We need the front side plate of a folding corkscrew's handle. It and a matching back plate sandwich a 2.5 mm core and carry the cork's pull.

Datum: the lever pivot, x toward the tail, y toward the handle's back.
- Lever bush, 4.85 mm, turning at (0, 0).
- Steel pins with 2.3 mm necks, flush outside, at (24, -2), (35, 13), (57, 8), (88, 10) and (102, 2.1).
- Brass pins, 2.5 mm, at (47.3, 10.7) and (96.1, 4.1).
- The folded worm, 9 mm across, lies along y = -2 from x = 47 to 83, then thins to a point at x = 85.
- A spring wire on the levers crosses the back plate's edge at (14, -3.8) and sweeps round the nose at 14 mm radius.

A wooden grip is glued outside. At worst this plate takes 200 N at the worm's pin (24, -2) and 46 N from the hand at x = 105. Wet with wine. 100,000 a year.

The plate is a flat beam with pivots, so I blank it from 1.2 mm strip of 420 stainless in a progressive die and harden it. It is weakest in bending at x = 68, where it is 9.4 mm deep and the hand's moment of 46 x 37 = 1,700 N mm gives about 96 MPa.

The belly stays above y = 2.6 at x = 47, which clears the worm's top at y = 2.5. A boss drops to y = -6.2 round the worm's pin. Ahead of it the edge rises again to match the back plate, where the spring wire crosses, and the nose ends 5.5 mm from the pivot, well inside the wire's sweep.

The five steel pins get 90° countersinks, 3.2 mm wide, so they can be peened flush outside. Each is 0.45 mm deep and leaves a 0.75 mm land. At 200 N the land bears 200 / (2.3 x 0.75) = 116 MPa. The bush's hole is 5.0 mm and the brass pins' holes 2.6 mm, for free fits.

The part in CadQuery (millimetres):

```python
"""Front liner."""

import math

import cadquery as cq

LINER_T = 1.2
BRASS_PINS = [(47.3, 10.7), (96.1, 4.1)]
BRASS_HOLE = 2.6
NECK_D = 2.3
STEEL_HEAD = 3.2
WORM_AT, KNIFE_AT, TAIL_PIN, SPRING_PINS = (24, -2), (88, 10), (102, 2.1), [(35, 13), (57, 8)]
STEEL_PINS = [WORM_AT, KNIFE_AT, TAIL_PIN, *SPRING_PINS]
NOSE = [(-5.5, -4.3, 5), (-5.5, 4.1, 5), (12.5, 14.2, 75)]
BACK = [(47.5, 18.6, 70), (73.5, 13, 55), (88, 15.1, 2)]
TAIL = [(100.5, 8.6, 100), (113.2, -1.1, 0.8), (113.2, -2.6, 0.8), (94, -2.1, 10)]
BELLY = [(74, 6.4, 45), (47, 2.1, 60)]
WORM_BOSS = [(32.5, 3.9, 2), (28.5, -6.2, 4.5), (19.5, -6.2, 5), (15.5, -1.8, 4), (6, -1.8, 5), (2, -4.3, 5)]
LINER = NOSE + BACK + TAIL + BELLY + WORM_BOSS
BUSH_HOLES = (5.0, 4.0)


def outline(corners):
    """The closed wire within corners (x, y, radius)."""
    points = [cq.Vector(x, y, 0) for x, y, _ in corners]
    sketch = cq.Workplane("XY")
    for i, (_, _, radius) in enumerate(corners):
        corner = points[i]
        back = (points[i - 1] - corner).normalized()
        ahead = (points(i + 1) if callable(points) else points[(i + 1) % len(points)]) - corner
        ahead = ahead.normalized()
        half = back.getAngle(ahead) / 2
        setback = radius / math.tan(half)
        start = corner + back * setback
        middle = corner + (back + ahead).normalized() * (radius / math.sin(half) - radius)
        end = corner + ahead * setback
        sketch = sketch.lineTo(start.x, start.y) if i else sketch.moveTo(start.x, start.y)
        sketch = sketch.threePointArc((middle.x, middle.y), (end.x, end.y))
    return sketch.close()


def plate(corners, thickness, holes, hole_d):
    """A pierced blank, even about z = 0."""
    return (
        outline(corners)
        .extrude(thickness / 2, both=True)
        .copyWorkplane(cq.Workplane("XY", origin=(0, 0, thickness / 2)))
        .pushPoints(holes)
        .hole(hole_d)
    )


pivot_hole = BUSH_HOLES[0]

result = (
    plate(LINER, LINER_T, BRASS_PINS, BRASS_HOLE)
    .copyWorkplane(cq.Workplane("XY", origin=(0, 0, LINER_T / 2)))
    .pushPoints([(0, 0)])
    .hole(pivot_hole)
    .copyWorkplane(cq.Workplane("XY", origin=(0, 0, LINER_T / 2)))
    .pushPoints(STEEL_PINS)
    .cskHole(NECK_D, STEEL_HEAD, 90)
)
```
